- Keeps rain out of an electronics box under a service hatch that is opened often.
- Datum: the middle of the roof opening, which is 400 × 342 mm with 20 mm corners.
- The flat cover overlaps the opening by 22 mm all round.
- Twelve M5 screws hold it, at (±208, ±179), (±70.3, ±182) and (±211, ±60.7).
- Each goes into a nut whose flange, 11 mm across, stands 2 mm above the roof. The cover comes to rest on these flanges.
- Both faces are painted sheet, 2 mm thick, which a hard seal would bow between screws.
- Sun, rain and frost; IP55.
- One for each robot, 50 a year.

The cover stops 2 mm above the roof, so the seal must fill that gap with little force. Closed-cell foam, 3 mm thick, is squeezed by a third. It soaks up no water, and it is soft enough not to lift thin sheet between screws. The nuts' flanges stop the cover, so the foam is never crushed, however hard the screws are turned.

It is a single frame, 444 × 386 mm outside and 22 mm wide, with no joints for water to find. It covers the whole overlap.

The twelve holes are 10.6 mm, 0.4 less than the flanges, so the foam grips them and stays in place when the cover is lifted. At mid-side holes, 5.7 mm of foam remains on either side. It is cut from sheet by laser, which needs no cutting die.

CAD program (FreeCAD, mm):

```python
"""Hatch gasket."""

import FreeCAD as App
import Part
from FreeCAD import Vector

RIVET_NUT = (7, 11, 16)  # closed-end M5: body, flange, length under the flange
FOAM_T = 3
FOAM_HOLE = RIVET_NUT[1] - 0.4  # it grips the flange of its rivet nut
HATCH = (400, 342)
HATCH_RIM = 22
SIDES = (1, -1)


def corners(x, y):
    return [(sx * x, sy * y) for sx in SIDES for sy in SIDES]


HATCH_SCREW = HATCH[0] / 2 + HATCH_RIM / 2, HATCH[1] / 2 + HATCH_RIM / 2
HATCH_SCREWS = [*corners(HATCH_SCREW[0] - 3, HATCH_SCREW[1] - 3), *corners(HATCH_SCREW[0] / 3, HATCH_SCREW[1]), *corners(HATCH_SCREW[0], HATCH_SCREW[1] / 3)]


def hatch_plan(rim=0):
    """The hatch's opening, or an outline so far round it."""
    x, y = HATCH[0] / 2 + rim, HATCH[1] / 2 + rim
    plate = Part.makeBox(2 * x, 2 * y, FOAM_T, Vector(-x, -y, -FOAM_T / 2))
    return plate.makeFillet(20, [e for e in plate.Edges if abs(e.tangentAt(e.FirstParameter).z) > 0.9])


def make_hatch_gasket():
    gasket = hatch_plan(HATCH_RIM).cut(hatch_plan())
    holes = [Part.makeCylinder(FOAM_HOLE / 2, FOAM_T, Vector(x, y, -FOAM_T / 2)) for x, y in HATCH_SCREWS]
    return gasket.cut(holes)


result = make_hatch_gasket()
Part.show(result)
```
